A wearable robot keeps its battery in a case at the lower back, above a circuit board. The cradle holds the pack there. The datum is the pack's centre in plan and the tops of the standoffs in height.
- Pack: 112 x 68 x 19.4 mm, 270 g, edges rounded 1.5 mm. It rests on two foam pads, 12 x 56 mm and 1 mm thick, centred at x = ±33 mm.
- Four M3 standoffs at x = ±33, y = ±21 mm, under the pads; countersunk screws, heads 6.72 mm.
- A strap, 20 x 1 mm, runs round pack and cradle across the middle, close against the pack's long sides.
- Room: x ±60 mm, y from -37 to +37 mm.
- Stumble: 10 g in any direction, or 27 N.
- 50 a year, no tooling; keep it light.

At 50 a year without tooling, a tray sintered in PA12 is the simple answer. Its floor is 2.2 mm thick, and a rim 1.5 mm thick and 5 mm high stands round a pocket of 112.4 x 68.4 mm. That leaves the pack 0.2 mm a side. If 27 N pushes on the top edge of an end wall, the bending stress at its foot is about 5 MPa.

The four screw holes are countersunk to 6.9 mm, so the heads lie below the floor and the pads pass over them. A 50 x 50 mm window in the middle and a 12 x 54 mm slot near each end save mass. The strips left between them are 15 mm wide and carry the 12 mm pads.

Notches 22 mm wide cut the long rims and reach in to y = ±33 mm. The strap can then lie flat on the pack's sides and hold it down.

The model, in FreeCAD:

```python
"""Battery cradle."""

import FreeCAD as App
import Part
from FreeCAD import Vector

M3_CLEAR = 3.4
POST_PITCH = (66, 42)
POSTS = [(i * POST_PITCH[0] / 2, j * POST_PITCH[1] / 2) for i in (-1, 1) for j in (-1, 1)]
BATTERY = (112, 68, 19.4)
CRADLE_T = 2.2
BATTERY_STRAP_W = 20
KEEPER_SINK_D = 6.9  # takes an ISO 10642 M3 head just under flush


def centred_box(length, width, height, x=0, y=0, z=0):
    """A box centred on x, y with its underside at z."""
    return Part.makeBox(length, width, height, Vector(x - length / 2, y - width / 2, z))


def rounded_box(length, width, height, radius, x=0):
    """A centred box on z = 0 with its upright edges rounded."""
    box = centred_box(length, width, height, x)
    uprights = [e for e in box.Edges if e.BoundBox.ZLength > height / 2]
    return box.makeFillet(radius, uprights)


height = CRADLE_T + 5
cradle = rounded_box(BATTERY[0] + 3.4, BATTERY[1] + 3.4, height, 2)
cradle = cradle.cut(rounded_box(50, 50, height, 5))
for x in (-46, 46):
    cradle = cradle.cut(rounded_box(12, 54, height, 4, x))

cradle = cradle.cut(centred_box(BATTERY[0] + 0.4, BATTERY[1] + 0.4, 6, z=CRADLE_T))

sink_depth = (KEEPER_SINK_D - M3_CLEAR) / 2  # 90 degree countersink
for x, y in POSTS:
    cradle = cradle.cut(Part.makeCylinder(M3_CLEAR / 2, CRADLE_T, Vector(x, y, 0)))
    cradle = cradle.cut(
        Part.makeCone(M3_CLEAR / 2, KEEPER_SINK_D / 2, sink_depth, Vector(x, y, CRADLE_T - sink_depth))
    )

for side in (-1, 1):  # notches for the strap
    y = side * (BATTERY[1] + 4) / 2
    cradle = cradle.cut(centred_box(BATTERY_STRAP_W + 2, 6, 20, y=y, z=-10))

result = cradle.removeSplitter()
Part.show(result)
```
